A plastic cover closes the back of a robot's waist, below the place where the steel frame offers any fixing. This part reaches down from the frame and holds the cover at two points. From the middle of the frame plate's lower thread row, the M4 threads are at (±60, 0), and the cover's threaded bosses are at (±158, -93), facing forward. The bosses can be made to any length, and their screws come from the front. Two frame posts pass in front, from 100 to 120 mm either side, with their faces 4 mm ahead of the plate's rear face. Somebody may push the cover forward with 50 N. Indoor use; 1,000 pieces a year.

Since the bosses can be made to length, all four joints can lie against one flat sheet, and the part needs no bends. It is 2 mm DC01, cut by laser and zinc plated, with 4.5 mm holes.

The outline widens from 148 mm at its top edge to 334 mm at the cover's screws, which are clear of the posts. An opening of 150 x 60 mm leaves a bar above, a bar below and two sloping legs.

A 50 N push bends the legs where they leave the upper bar, 73 mm above the cover's screws: 3.7 N m. Two legs 28 mm across and 2 mm thick have 38 mm³, so the stress is about 97 MPa, under the 140 MPa at which the softest DC01 yields. From about 72 N the softest sheet yields, while the 4 mm gap is still open. A harder push can therefore leave the legs bent before the lower bar comes to rest on the posts.

The part in FreeCAD (millimetres):

```python
"""Waist bracket. The origin is 205 mm below the middle of the frame plate's lower thread row; y points up the plate, and z forward."""

import FreeCAD as App
import Part
from FreeCAD import Vector

SIDES = (1, -1)  # left, right
CLEAR = {3: 3.4, 4: 4.5, 6: 6.6, 8: 9}  # clearance holes; a hole at a screw's own size is tapped


def across(*points):
    return [(side * x, y) for x, y in points for side in SIDES]


WAIST_SCREWS = across((158, 112))
WAIST_TABS = across((60, 205))
SHEET = 2


def circles(points, d):
    """Holes through the sheet."""
    return [Part.makeCylinder(d / 2, SHEET, Vector(x, y, 0)) for x, y in points]


def round_corners(plate, radius):
    """Round the upright edges of a plate."""
    return plate.makeFillet(radius, [e for e in plate.Edges if e.BoundBox.ZLength > SHEET / 2])


(x0, y0), (x1, y1) = WAIST_SCREWS[0], WAIST_TABS[0]
half = [(x0 + 9, y0 - 10), (x0 + 9, y0 + 10), (x1 + 14, y1 + 10)]
corners = half + [(-x, y) for x, y in half[::-1]]
outline = Part.makePolygon([Vector(x, y, 0) for x, y in corners + corners[:1]])
bracket = round_corners(Part.Face(outline).extrude(Vector(0, 0, SHEET)), 5)

window = Part.makeBox(150, 60, SHEET, Vector(-150 / 2, (y0 + y1) / 2 - 3 - 60 / 2, 0))
bracket = bracket.cut([round_corners(window, 10)] + circles(WAIST_SCREWS + WAIST_TABS, CLEAR[4]))

result = bracket
Part.show(result)
```
